Design the handle by which one person lifts the head of a bench rotary evaporator when the power fails, an estimated 110 N, taken as 150 N to allow for friction; it also carries the oval 18 x 29 mm pad with the up and down keys. It sits on the front of a vertical column 144 mm across, whose axis lies 26 mm to the left of a horizontal 25 mm tilt axle that passes through the handle; measured from that axle, M4 threads behind the column's wall lie 21 mm above and below, a cable entry 82 mm below and the stand's deck 236 mm below. The head's hub, 60 mm across, turns in front of it and ends 75.5 mm from the column's axis; we need 1,000 a year, and they are wiped with ethanol.

A hand has to fit behind the grip and lift 150 N there. I mould the handle in PA6-GF30 as one open channel with 4.5 mm walls; only left of the axle, where the column comes nearest, does the saddle thin to 3 mm. It is hollow from the back and from below, so one core forms the inside, with 0.6 degrees of draft.

The saddle follows the column's curve. Its face stands 75 mm from the column's axis, 0.5 mm clear of the hub, and a 26 mm hole passes the axle. Two countersunk M4 screws hold it, so no head reaches the hub.

The arm leaves the saddle below the hub. The grip hangs from it and leans 22 degrees forward, which leaves about 40 mm for the fingers at the top and over 80 mm at the foot. Lifting bends the arm's root with 150 N x 62 mm = 9.3 N m, about 24 MPa, which filled nylon bears easily.

The key pad lies on the front of the grip. Its leads pass a 10 mm hole and run inside the arm to the cable entry.

The model, in build123d:

```python
"""Handle. Built about x = 0 at the tilt axle; y = 0 lies 125 in front of the column's axis, z = 0 is the bench, 271 below the axle and 35 below the deck."""

from math import radians, sin, tan
from build123d import *

UP = (Align.CENTER, Align.CENTER, Align.MIN)
CUT = Mode.SUBTRACT
COLUMN_X, COLUMN_Y = -248, 125
HOOD_R = 72
COLUMN_TOP = 565
PIVOT_X = -222
PIVOT_Z = 271
HUB_R = 30
AXLE_X = PIVOT_X - COLUMN_X
AXLE_D = 25
SADDLE_Y = 50
SADDLE_WALL = 4.5
HOOD_SCREW_Z = (250, 292)
HANDLE_KNEE, HANDLE_LEAN, HANDLE_LENGTH, HANDLE_DEPTH = (3, 198), 22, 120, 16
GRIP = Pos(0, *HANDLE_KNEE) * Rot(90 - HANDLE_LEAN, 0, 0)
KEY_PAD = GRIP * Pos(0, -27, 0)


def at(place, x=0, y=0, z=0):
    return [round(v, 3) for v in (place * Pos(x, y, z)).position]


def section(points):
    """A closed outline. (u, v) is a corner, (u, v, R) a rounded corner, (u, v, um, vm) an arc through (um, vm)."""
    marks = []
    for i, p in enumerate(points):
        here = Vector(p[:2])
        if len(p) == 3:
            a, b = ((Vector(q[:2]) - here).normalized() for q in (points[i - 1], points[(i + 1) % len(points)]))
            half = radians(a.get_angle(b)) / 2
            marks += [(here + a * p[2] / tan(half), None), (here + b * p[2] / tan(half), here + (a + b).normalized() * p[2] * (1 / sin(half) - 1))]
        else:
            marks.append((here, Vector(p[2:]) if len(p) == 4 else None))
    ends = zip(marks[-1:] + marks, marks)
    return Face(Wire([Edge.make_line(a, b) if mid is None else Edge.make_three_point_arc(a, mid, b) for (a, _), (b, mid) in ends]))


def turned(points):
    """An (r, z) outline revolved about z."""
    with BuildPart() as body:
        with BuildSketch(Plane.XZ):
            add(section(points))
        revolve()
    return body.part


def filled(profile):
    """All that lies between an open profile and the axis."""
    return turned([(0, profile[0][1])] * (profile[0][0] > 0) + profile + [(0, profile[-1][1])] * (profile[-1][0] > 0))


def across(points, half):
    """A (y, z) outline extruded to both sides of x = 0."""
    with BuildPart() as body:
        with BuildSketch(Plane.YZ):
            add(section(points))
        extrude(amount=half, both=True)
    return body.part


def handle_side(inset):
    """Side view of saddle, arm and grip. With an inset it is their hollow, open to the back and below."""
    def grip(down, deep):
        return tuple(at(GRIP, 0, -down, -deep)[1:])
    tip, elbow = HANDLE_LENGTH + 20, grip(9, HANDLE_DEPTH + inset)
    return [(100, 310), (SADDLE_Y + inset, 310), (SADDLE_Y + inset, HANDLE_KNEE[1] - inset + 0.7), (*grip(0.7 * inset, inset), 2.5 if inset else 4),
            grip(HANDLE_LENGTH - 0.3 * inset, inset), grip(tip, 9 + 1.1 * inset), grip(tip, HANDLE_DEPTH + inset), elbow, (100, elbow[1] + 1)]


def handle_body(inset):
    with BuildPart() as body:
        with BuildSketch(Plane.XZ.offset(-90)):
            r, top, tip = HUB_R + 0.4 - inset, 12.5 - inset, 15.5 - inset
            add(section([(-r, PIVOT_Z), (-r, 175), (r, 175), (r, PIVOT_Z), (0, PIVOT_Z + r)]))
            with Locations((0, PIVOT_Z)):
                Circle(r)
        extrude(amount=90 - SADDLE_Y - inset, taper=0.6)
        with BuildSketch(Plane.XZ.offset(-90)):
            add(section([(-top, 205), (-tip, 66 + inset, tip - 1), (tip, 66 + inset, tip - 1), (top, 205)]))
        extrude(amount=140, taper=0.6)
        add(across(handle_side(inset), 40), mode=Mode.INTERSECT)
    return body.part


with BuildPart() as handle:
    add(handle_body(0))
    add(handle_body(SADDLE_WALL), mode=CUT)
    with Locations([Pos(0, SADDLE_Y, z) * Rot(90, 0, 0) for z in HOOD_SCREW_Z]):
        add(filled([(4.5, -14), (4.9, -1)]))
        add(filled([(2.25, -15), (2.4, -2.08), (4.48, 0)]), mode=CUT)
    with Locations(Pos(0, SADDLE_Y, PIVOT_Z) * Rot(90, 0, 0)):
        Hole(AXLE_D / 2 + 0.5, SADDLE_WALL + 1)
    with Locations(KEY_PAD.position), Locations(Rot(90, 0, 0)):
        add(filled([(4.8, -9), (5.1, 5)]), mode=CUT)
    with Locations((-AXLE_X, COLUMN_Y)):
        Cylinder(HOOD_R, COLUMN_TOP, align=UP, mode=CUT)

result = handle.part
```
